A pallet truck's heel plate rises 120 mm when it lifts, so the fixed rear cover has to end well above it. With the forks down, that would leave an opening 146 mm high: a view, and a way for hands, into the lift gear. One part per truck, 300 a year, has to keep that opening shut at every height. Take the heel plate's front face and its top edge, with the forks down, as datum.

The rear cover's inner face lies 1 mm ahead of that face; its lower edge is 146 mm up, and it is 386 mm wide inside. Steel channels stand 11.5 mm ahead. A camera housing inside the cover starts 277 mm up. Fitters need a hand hole, closed by a 1 mm lid of 296 x 96 mm on four M4 screws at 284 x 84 mm, centred 64 mm up. The screw heads are 2.2 mm high. The heel plate's front face has two M5 threads for the part, 220 mm apart and 11 mm below the top edge; guide bars stand on that face from 20 mm below the edge downwards. The part carries no load but a hand's push.

The part rides on the heel plate and slides up inside the rear cover. A flat sheet on the heel plate's face would run into the cover, which lies 1 mm further forward. So the 2 mm DC01 sheet has a joggle of 5.5 mm just above the heel plate, made with two bends. Lid and screw heads then pass 1.3 mm inside the cover. On the other side, 4 mm remain to the channels, enough for clinch nuts 2 mm high.

The top edge stands 153 mm above the heel plate. With the forks down it overlaps the cover by 7 mm; at full lift it stops 4 mm under the camera housing. The width of 376 mm leaves 5 mm at each side.

The hand hole is 266 x 60 mm, so the lid overlaps it all round and its four nuts sit in whole metal. Two 5.5 mm holes near the lower edge take the screws into the heel plate.

The part in build123d (millimetres):

```python
"""Shield, where it stands in the truck with the forks down: x across, y aft from the bumper's nose, z up from the floor.

The heel plate's front face is at y = 435, its top edge at z = 402.
"""

import math
from build123d import *

LENGTH = 1585
SIDES = (-1, 1)  # left, right
PANEL = 2
FORK_L = 1130
HEEL_Y = LENGTH - FORK_L
HEEL_T = 20
HEEL_TOP = 402
HEEL_FRONT = HEEL_Y - HEEL_T
SHIELD_Y, SHIELD_HALF, SHIELD_TOP, SHIELD_SCREWS = 429.5, 188, 555, (110, 391)
HATCH = (296, 96)
HATCH_Z = 466
CLEAR = {3: 3.4, 4: 4.5, 5: 5.5, 6: 6.6, 8: 9, 10: 11}
CLINCH_HOLE = 5.4  # for M4 self-clinching nuts
Z = Vector(0, 0, 1)
SUB = Mode.SUBTRACT


def sin(angle):
    return math.sin(math.radians(angle))


def tan(angle):
    return math.tan(math.radians(angle))


def lengthwise(x):
    """Sketch plane for (y, z), looking right."""
    return Plane.YZ.offset(x)


def crosswise(y):
    """Sketch plane for (x, z), looking forward."""
    return Plane.XZ.offset(-y)


def grid(dx, dy, centre=(0, 0)):
    return [(centre[0] + i * dx / 2, centre[1] + j * dy / 2) for i in SIDES for j in SIDES]


def both(points):
    """The points on the left, then on the right."""
    return [(s * p[0], *p[1:]) for s in SIDES for p in points]


def outline(corners):
    """A polygon of (u, v) or (u, v, corner radius)."""
    spots, ends, arcs = [Vector(*c[:2]) for c in corners], [], []
    for k, corner in enumerate(corners):
        here, r = spots[k], corner[2] if len(corner) > 2 else 0
        back, on = (spots[k - 1] - here).normalized(), (spots[(k + 1) % len(spots)] - here).normalized()
        half = back.get_angle(on) / 2
        ends.append((here + back * (r / tan(half)), here + on * (r / tan(half))))
        arcs.append([Edge.make_three_point_arc(ends[k][0], here + (back + on).normalized() * (r / sin(half) - r), ends[k][1])] if r else [])
    edges = [e for k in range(len(spots)) for e in (Edge.make_line(ends[k - 1][1], ends[k][0]), *arcs[k])]
    return Face(Wire(edges))


def oblong(u0, v0, u1, v1, r=0):
    return outline([(u0, v0, r), (u1, v0, r), (u1, v1, r), (u0, v1, r)])


def centred(w, h, r=0, centre=(0, 0)):
    return oblong(centre[0] - w / 2, centre[1] - h / 2, centre[0] + w / 2, centre[1] + h / 2, r)


def folded(path, t, r):
    """Section of a bent sheet: one face follows the path, the metal lies to its left. A third number is that bend's own inner radius."""
    spots = [Vector(*p[:2]) for p in path]
    lefts = [Z.cross(b - a).normalized() for a, b in zip(spots, spots[1:])]
    near, far = [], []
    for k, here in enumerate(spots):
        a, b = lefts[max(k - 1, 0)], lefts[min(k, len(lefts) - 1)]
        inner, turn = path[k][2] if len(path[k]) > 2 else r, a.cross(b).Z
        radii = (0, 0) if abs(turn) < 1e-9 else (inner + t, inner) if turn > 0 else (inner, inner + t)
        there = here + (a + b) * (t / (1 + a.dot(b)))
        near.append((here.X, here.Y, radii[0]))
        far.append((there.X, there.Y, radii[1]))
    return outline(near + far[::-1])


def slab(plane, face, t, mode=Mode.ADD):
    """Extrudes a face from the plane along its normal."""
    extrude(plane * face, amount=abs(t), dir=plane.z_dir * math.copysign(1, t), mode=mode)


def sunk(plane, points, profile):
    """Cuts a hole of that (radius, depth) profile at each point, against the plane's normal."""
    tool = Solid.revolve(Plane.XZ * outline([(r, -depth) for r, depth in profile]), 360, Axis.Z)
    add([tool.moved(plane.location * Pos(*p[:2])) for p in points], mode=SUB)


def holes(plane, points, d, depth):
    sunk(plane, points, [(0, 0), (d / 2, 0), (d / 2, depth), (0, depth)])


def hatch_screws():
    return grid(HATCH[0] - 12, HATCH[1] - 12, (0, HATCH_Z))


foot = SHIELD_SCREWS[1] - 7
with BuildPart() as p:
    slab(lengthwise(-SHIELD_HALF), folded([(HEEL_FRONT, foot), (HEEL_FRONT, HEEL_TOP), (SHIELD_Y, HEEL_TOP + 13), (SHIELD_Y, SHIELD_TOP)], PANEL, PANEL), 2 * SHIELD_HALF)
    slab(crosswise(SHIELD_Y), centred(HATCH[0] - 30, HATCH[1] - 36, 6, (0, HATCH_Z)), PANEL, SUB)
    holes(crosswise(HEEL_FRONT - PANEL), both([SHIELD_SCREWS]), CLEAR[5], PANEL)
    holes(crosswise(SHIELD_Y - PANEL), hatch_screws(), CLINCH_HOLE, PANEL)

result = p.part
```
